A gearmotor in a sealed box has to drive a wheel outside it, at 2.6 to 1, through a gear of 39 teeth, module 1.5, profile shift -0.3, whose axis is 40.5 mm away. Measured from the motor's face, the seal housing ends at 15.5 mm, the 8 mm shaft ends at 33 mm and carries a 3 x 14 mm cross pin at 24 mm, a 15 mm bore ball bearing sits from 52 to 57 mm, and the wheel's teeth run from 58 mm to its web at 72 mm; up to the bearing the part lies in a tube of 20.8 mm bore. It passes 1 N m, 1.9 N m at a stall, at 58 rpm, wet with pool water, and must slide onto the shaft blind from outside; 60,000 a year.

The ratio sets 15 teeth. At 20 degrees that would undercut, so I shift the profile by +0.3; the wheel's -0.3 keeps the centres at 40.5 mm. A stall puts 1.92 / 0.01125 = 171 N on a tooth. Over a 12 mm face that is about 26 MPa, which moulded acetal takes for a short time.

Gear, bearing journal and coupling are one piece, 54 mm long. The journal has twelve shallow flutes, so narrow ribs grip the bearing's inner ring. Behind it the shank tapers toward the motor for draft, and its bore is 8.9 mm at the mouth, loose on the shaft, because the bearing does the centring.

A 3.7 mm slot takes the cross pin. Nobody can see the pin during assembly, so the slot opens between two prongs whose slopes turn the gear onto it. Those slopes alone would fail in about a third of all positions: they leave flats 6.7 mm wide on the prongs, and a pin that lies across both stands on them. So two planes at 35 degrees to the end face bevel each tip to a radial ridge in its middle. At a friction of 0.2 a pin within about 3 degrees of the ridges can still stick, in one position of 30; the gear then stands 8 mm proud, and a light twist frees it. The gear end is cored out to leave about 3 mm under the teeth, and a low ring inside the tooth roots takes the gate.

The model, in build123d:

```python
"""Pinion. Z is its axis and points away from the motor; z = 0 lies 54 mm from the motor's face."""

import math
from build123d import *

DRAFT = 1.0
FAR = 600
FRAME_X = 162
WEB = (18, 21)
MODULE = 1.5
SMALL_TEETH = 15
SHIFT = 0.3
BACKLASH = 0.3
GEAR_FACE = (4.5, 16.5)
BEARING_BORE = 15
BEARING_WIDE = 5
BEARING_AT = -2
SEAT_RIBS = 12
SHAFT_D = 8
MOTOR_FACE_X = 108
DRIVE_SHAFT = 33
CROSS_PIN_AT = 24


def slope(angle):
    return math.tan(math.radians(angle))


def polar(r, angle, about=(0, 0)):
    return about[0] + r * math.cos(math.radians(angle)), about[1] + r * math.sin(math.radians(angle))


def ring(points, z=0):
    """A closed outline through (x, y) or (x, y, corner radius)."""
    corners, edges = [], []
    for before, here, after in zip([points[-1], *points[:-1]], points, [*points[1:], points[0]]):
        at = Vector(*here[:2], z)
        if len(here) < 3 or not here[2]:
            corners.append((at, at))
            continue
        a, b = ((Vector(*p[:2], z) - at).normalized() for p in (before, after))
        half = math.radians(a.get_angle(b)) / 2
        start, end = (at + way * (here[2] / math.tan(half)) for way in (a, b))
        corners.append((start, end, at + (a + b).normalized() * (here[2] / math.sin(half) - here[2])))
    for here, after in zip(corners, [*corners[1:], corners[0]]):
        if len(here) == 3:
            edges.append(Edge.make_three_point_arc(here[0], here[2], here[1]))
        edges.append(Edge.make_line(here[1], after[0]))
    return Wire(edges)


def oblong(x0, x1, y0, y1, z=0, r=0, inset=0):
    r = r and max(r - inset, 0.2)
    return ring([(x0 + inset, y0 + inset, r), (x1 - inset, y0 + inset, r), (x1 - inset, y1 - inset, r), (x0 + inset, y1 - inset, r)], z)


def ruled(*wires):
    """A straight loft through like outlines, whose flats stay planes and whose concentric corners stay cones."""
    faces = [Face(wires[0]), Face(wires[-1])]
    for low, high in zip(wires, wires[1:]):
        for a, b in zip(low.edges(), high.edges()):
            parallel = (a % 0).cross(b % 0).length < 1e-9 and (a % 1).cross(b % 1).length < 1e-9
            if parallel and a.geom_type == GeomType.LINE:
                faces.append(Face(Wire.make_polygon([a @ 0, a @ 1, b @ 1, b @ 0])))
            elif parallel and a.geom_type == GeomType.CIRCLE and (b.arc_center - a.arc_center).cross(a.normal()).length < 1e-7:
                faces.append(Face.revolve(Edge.make_line(a @ 0, b @ 0), math.degrees(a.length / a.radius), Axis(a.arc_center, (a @ 0 - a.arc_center).cross(a % 0))))
            else:
                faces.append(Face.make_surface_from_curves(a, b))
    return Solid(Shell(faces))


def prism(wire, way):
    return Solid.extrude(Face(wire), Vector(way))


def pad(x0, x1, y0, y1, root, tip, r=0, draft=DRAFT):
    """A block with these sizes at its root, drafted toward its tip."""
    (x0, x1), (y0, y1) = sorted((x0, x1)), sorted((y0, y1))
    if not draft:
        return prism(oblong(x0, x1, y0, y1, root, r), (0, 0, tip - root))
    return ruled(oblong(x0, x1, y0, y1, root, r), oblong(x0, x1, y0, y1, tip, r, abs(tip - root) * slope(draft)))


def post(x, y, root, tip, d, draft=0.6):
    """A boss or cored hole of diameter d at its root, drafted toward its tip."""
    at, long = Plane((x, y, root), x_dir=(1, 0, 0), z_dir=(0, 0, tip - root)), abs(tip - root)
    return Solid.make_cone(d / 2, d / 2 - long * slope(draft), long, at) if draft else Solid.make_cylinder(d / 2, long, at)


def turned(*points):
    """A solid of revolution about Z through (r, z) or (r, z, corner radius)."""
    return Solid.revolve(Plane.XZ * Face(ring(points)), 360, Axis.Z)


def across(points, x0=-FAR, x1=FAR):
    """A side profile (y, z) drawn across from x0 to x1."""
    return Plane.YZ * prism(ring(points, x0), (0, 0, x1 - x0))


def around(shape, count, start=0):
    return [Rot(0, 0, start + k * 360 / count) * shape for k in range(count)]


def cut(*shapes):
    add(list(shapes), mode=Mode.SUBTRACT)


def gear_outline(teeth, shift, z, thin=0):
    """Involute teeth of 20 degrees, the first on X."""
    pitch, angle = MODULE * teeth / 2, math.radians(20)
    base, root, tip = pitch * math.cos(angle), pitch - MODULE * (1.25 - shift) - thin, pitch + MODULE * (1 + shift) - thin - 0.08
    involute = lambda r: math.tan(math.acos(base / r)) - math.acos(base / r)
    wide = (MODULE * (math.pi / 2 + 2 * shift * math.tan(angle)) - BACKLASH / 2) / (2 * pitch) + involute(pitch)
    flank = [(r, math.degrees(wide - involute(max(r, base)) - thin / base)) for r in (root, base, *(base + (tip - base) * k for k in (0.2, 0.55, 1)))]
    edges = []
    for k in range(teeth):
        at = lambda r, a: Vector(*polar(r, k * 360 / teeth + a), z)
        up, down = [at(r, -a) for r, a in flank], [at(r, a) for r, a in flank[::-1]]
        edges += [Edge.make_line(*up[:2]), Edge.make_spline(up[1:]), Edge.make_line(up[-1], down[0]), Edge.make_spline(down[:-1]), Edge.make_line(*down[-2:]),
                  Edge.make_line(down[-1], at(root, 360 / teeth - flank[0][1]))]
    return Wire(edges)


def gear(teeth, shift, root, tip):
    return ruled(gear_outline(teeth, shift, root), gear_outline(teeth, shift, tip, abs(tip - root) * slope(0.6)))


def small_gear():
    """Fifteen teeth, with a guard ring toward the wheel's web."""
    return gear(SMALL_TEETH, SHIFT, *GEAR_FACE).fuse(post(0, 0, GEAR_FACE[1], WEB[0] - 0.7, 19))


def shank(end):
    """The ribbed journal in the ball bearing, and the shank behind it."""
    r, seat = BEARING_BORE / 2, BEARING_AT + BEARING_WIDE
    plain = turned((0, GEAR_FACE[0]), (8.9, GEAR_FACE[0]), (8.85, seat), (r + 0.05, seat), (r, BEARING_AT), (r - 0.3, BEARING_AT - 0.8), (r - 0.3 - (BEARING_AT - end) * slope(0.55), end), (0, end))
    return plain.cut(*around(pad(r - 0.2, r + 1, -0.8, 0.8, seat, BEARING_AT - 1, draft=-0.6), SEAT_RIBS))


face = MOTOR_FACE_X - FRAME_X
end, shaft_end = face + 17, face + DRIVE_SHAFT + 0.3
with BuildPart() as p:
    add([small_gear(), shank(end)])
    cut(post(0, 0, end, shaft_end, SHAFT_D + 0.9), post(0, 0, WEB[0], shaft_end + 2, 10.5, 2), post(0, 0, WEB[0], GEAR_FACE[0] + 2.5, 13.6, 2))
    cut(pad(-9, 9, -1.85, 1.85, end, face + CROSS_PIN_AT + 2.5, draft=0.55))
    cut(across([(-6, end), (-1.6, end + 4.9), (1.6, end + 4.9), (6, end)], -9, 9))  # slopes that turn the slot onto the cross pin
    ridge, flank = end + 0.5, end + 0.5 + 8 * slope(35)
    cut(Rot(0, 0, 90) * across([(-8, end - 1), (8, end - 1), (8, flank), (0, ridge), (-8, flank)], -9, 9))  # bevels each prong's tip to a radial ridge, on which the pin can't stand flat

result = p.part
```
